Corner joint between the left post and the cross beam of a desktop soldering robot; 300 a year.

Datum: centre of the post's top; x toward the beam, y back, z up, in mm.

- Post: 30 × 86 (x by y), M8 threads at y ±35, each in a 10 mm sleeve standing 5 proud. Its cable way spans x ±11, y ±28.
- Beam end at x 15, covering y −46 to 69, z 1 to 111. M5 threads at y −9 and 61, z 9 and 103; 3 mm dowels, 4 proud, at y −17, z 17 and 95. Its cable space starts at y 8.
- One 5 mm cable passes from post to beam. The right-hand cap has the same cable way, mirrored, and passes eight.
- Front cover lies on y −46; M4 screws at x −8, z 38 and 74.
- An M4 belt-tension screw passes at y −11.5, z 56, and pulls 70 N.
- Load: 130 N down and 15 N m tipping forward.
- Outer face no farther out than the post.

Bolts arrive from three directions and the cable turns a corner inside, so I mill the cap from a block of aluminium 6061-T6. A casting would need its own tooling for 300 a year, and milling of every joint face as well.

The block is 30 × 115 × 116 mm, flush with the post's outer face and the beam's front and back. Two M8 bolts go down through counterbores to seats at z 61. Their 70 mm spacing turns the tipping moment into about 15 / 0.07 = 210 N. Sleeve holes at the bottom and 3 mm dowel holes at the side locate post and beam; the bolts only clamp.

A pocket of 32 × 96 mm, 26 mm deep, opens toward the beam and leaves a 4 mm outer wall. An 18 × 28 mm opening joins it to the post's cable way. The four M5 heads sink 6 mm into the outer face, and a plain hole lets the tension screw bear there.

The model, in FreeCAD:

```python
"""Left cap."""

import FreeCAD as App
import Part
from FreeCAD import Vector

RIGHT = Vector(1, 0, 0)
LEFT = Vector(-1, 0, 0)
BACK = Vector(0, 1, 0)
UP = Vector(0, 0, 1)
DOWN = Vector(0, 0, -1)
SIDES = (-1, 1)
PITCH = {3: 0.5, 4: 0.7, 5: 0.8, 6: 1, 8: 1.25}
CORE = {3: 2.5, 4: 3.3, 5: 4.2, 6: 5, 8: 6.8}
CLEARANCE = {3: 3.4, 4: 4.5, 5: 5.5, 6: 6.6, 8: 9}
COUNTERBORE = {3: 6.5, 4: 7.5, 5: 9.5, 6: 11, 8: 14}
DOWEL_FIT, DOWEL_ROOM = 0.02, 1  # dowels (ISO 2338) stand in reamed holes, so much tight in one piece and easy in the other
BASE_HALF = 328
SEAT_H = 22
SEAT_T = 6
BELT_H = 13.5
IDLER_TAIL = 31
RAIL_OFFSET = 33
POST_W = 30
POST_Y = 213
POST_TOP = 556
POST_PORTS = 70
POST_X = BASE_HALF + POST_W / 2
BEAM_Z = 612
X_FLOOR = 215
BEAM_FRONT = 48
BEAM_BACK = -67
BEAM_BOSS, BEAM_BOSS_H, X_PULLEYS = 47, (11, -59), 285
BEAM_COVER_T = 3
BEAM_COVER_SCREWS = (702, 36)
CAP_TOP, CAP_GRIP, CAP_POCKET, CAP_POCKET_Y, CAP_WINDOW = 672, 61, (32, 96, 26), 224, (18, 28)


def block(xs, ys, zs):
    """A box between limits."""
    return Part.makeBox(xs[1] - xs[0], ys[1] - ys[0], zs[1] - zs[0], Vector(xs[0], ys[0], zs[0]))


def window(axis, xs, ys, zs, r):
    """A rectangle with round corners, through along axis."""
    box = block(xs, ys, zs)
    corners = [e for e in box.Edges if abs(e.tangentAt(e.FirstParameter).dot(axis)) > 0.99]
    return box.makeFillet(r, corners)


def sink(points, way, d, start, end):
    return [Part.makeCylinder(d / 2, end - start, p + way * start, way) for p in points]


def clear(d, grip, way, points, sunk=0):
    """Clearance holes, counterbored by sunk."""
    holes = sink(points, way, CLEARANCE[d], 0, grip)
    if sunk:
        holes += sink(points, way, COUNTERBORE[d], -sunk, 0)
    return holes


def tap(d, length, grip, way, points):
    """Tapped holes: blind, with room for the tap under the tip."""
    end = length + 2 * PITCH[d]
    return sink(points, way, d, grip, end) + sink(points, way, CORE[d], end, end + 2 * PITCH[d])


def easy(d, proud, way, points):
    """Reamed holes that go over dowels."""
    return sink(points, way, d + DOWEL_FIT, -(proud + DOWEL_ROOM), 0)


# the beam's axis and floor, from the cap's origin
AXIS_Z = BEAM_Z - POST_TOP
FLOOR_Y = X_FLOOR - POST_Y


def make_right_cap():
    width, height, deep = CAP_POCKET
    pocket_y = CAP_POCKET_Y - POST_Y
    top = CAP_TOP - POST_TOP
    inside = -POST_W / 2

    cap = block((-POST_W / 2, POST_W / 2), (FLOOR_Y - BEAM_FRONT, FLOOR_Y - BEAM_BACK), (0, top))
    cap = cap.cut(window(
        RIGHT,
        (inside, inside + deep),
        (pocket_y - width / 2, pocket_y + width / 2),
        (AXIS_Z - height / 2, AXIS_Z + height / 2),
        6,
    ))  # cable way
    cap = cap.cut(window(
        UP,
        (-CAP_WINDOW[0] / 2, CAP_WINDOW[0] / 2),
        (pocket_y - CAP_WINDOW[1] / 2, pocket_y + CAP_WINDOW[1] / 2),
        (0, AXIS_Z - height / 2 + 6),
        4,
    ))

    cap_bolts = [Vector(0, side * POST_PORTS / 2, CAP_GRIP) for side in SIDES]
    cap_sleeves = [Vector(0, side * POST_PORTS / 2, 0) for side in SIDES]
    beam_bolts = [Vector(inside + 24, FLOOR_Y - h, AXIS_Z + side * BEAM_BOSS) for side in SIDES for h in BEAM_BOSS_H]
    beam_dowels = [Vector(inside, FLOOR_Y - (SEAT_H - SEAT_T / 2), AXIS_Z + side * (RAIL_OFFSET + 6)) for side in SIDES]  # in the beam's ends
    beam_cover_bolts = [
        Vector(BEAM_COVER_SCREWS[0] / 2 - POST_X, FLOOR_Y - BEAM_FRONT - BEAM_COVER_T, AXIS_Z + side * BEAM_COVER_SCREWS[1] / 2)
        for side in SIDES
    ]

    cap = cap.cut(clear(8, CAP_GRIP, DOWN, cap_bolts, top))
    cap = cap.cut(clear(5, 24, LEFT, beam_bolts, POST_W))
    cap = cap.cut(easy(10, 5, DOWN, cap_sleeves))
    cap = cap.cut(easy(3, 4, LEFT, beam_dowels))
    cap = cap.cut(tap(4, 10, BEAM_COVER_T, BACK, beam_cover_bolts))
    return cap


def make_left_cap():
    cap = make_right_cap().mirror(Vector(0, 0, 0), RIGHT)
    # the screw that draws the idler's block, in line with the belt
    x_draw = Vector(-POST_W / 2, FLOOR_Y - BELT_H, AXIS_Z)
    return cap.cut(clear(4, BASE_HALF + POST_W - X_PULLEYS - IDLER_TAIL, RIGHT, [x_draw]))


result = make_left_cap()
Part.show(result)
```
